Ten M3 screws of class 12.9 clamp the cast aluminium web of a robot's elbow to its reducer, and this part lies between their heads and the web so that they can be drawn fully tight. The screws stand on Ø23 at 30° steps, with two opposite places left free for dowels that end inside the web; their heads are Ø5.5, each pulls with about 3.9 kN, and the machined seat on the web is Ø32. Demand is 800 a year.

An M3 head bears on only about 15 mm², so 3.9 kN would press 265 MPa into the casting and the web would yield. Ten loose washers would barely help, because neighbouring screws are just 6 mm apart.

One ring under all ten heads solves it. It is turned from C45 bar, Ø30 outside, Ø16 inside and 2.5 mm thick, with ten 3.4 mm holes. Less the holes and broken edges, its face on the web is about 357 mm², so the total of 39 kN comes down to 109 MPa. The ring reaches past each head by 0.75 mm on both sides and leaves 1 mm to the edge of the seat.

There are no holes at the two dowel places, since the dowels do not come through. Edges are broken 0.3 mm and the ring is blackened against rust.

CAD program (CadQuery, mm):

```python
"""Pressure ring 14."""

import math
import cadquery as cq

CLEAR = {2: 2.4, 2.5: 2.9, 3: 3.4, 4: 4.5, 5: 5.5, 6: 6.6, 8: 9}
HEAD = {2: 3.8, 2.5: 4.5, 3: 5.5, 4: 7, 5: 8.5, 6: 10}  # ISO 4762

HUB = (30, 23, 3, 3)  # outside, bolt circle, thread, dowel
RING_T = 2.5  # steel pressure ring under the hub screws of the shoulder's and the elbow's drives


def round_about(pcd, count, start=0):
    """Points on a bolt circle."""
    angles = [math.radians(start + 360 * k / count) for k in range(count)]
    return [(pcd / 2 * math.cos(a), pcd / 2 * math.sin(a)) for a in angles]


def hub_screws(pcd):
    """Twelve places round a keyed drive's hub, two of them for dowels."""
    return [p for k, p in enumerate(round_about(pcd, 12)) if k % 6 != 3]


def pressure_ring(hub):
    """Lets the hub screws be drawn fully tight on a cast web"""
    _, pcd, thread, _ = hub
    return (
        cq.Workplane("XY")
        .circle((pcd + HEAD[thread] + 1.5) / 2)
        .circle((pcd - HEAD[thread] - 1.5) / 2)
        .extrude(RING_T)
        .edges("%CIRCLE")
        .chamfer(0.3)
        # screw holes
        .faces(">Z")
        .workplane(origin=(0, 0, RING_T))
        .pushPoints(hub_screws(pcd))
        .hole(CLEAR[thread])
    )


result = pressure_ring(HUB)
```
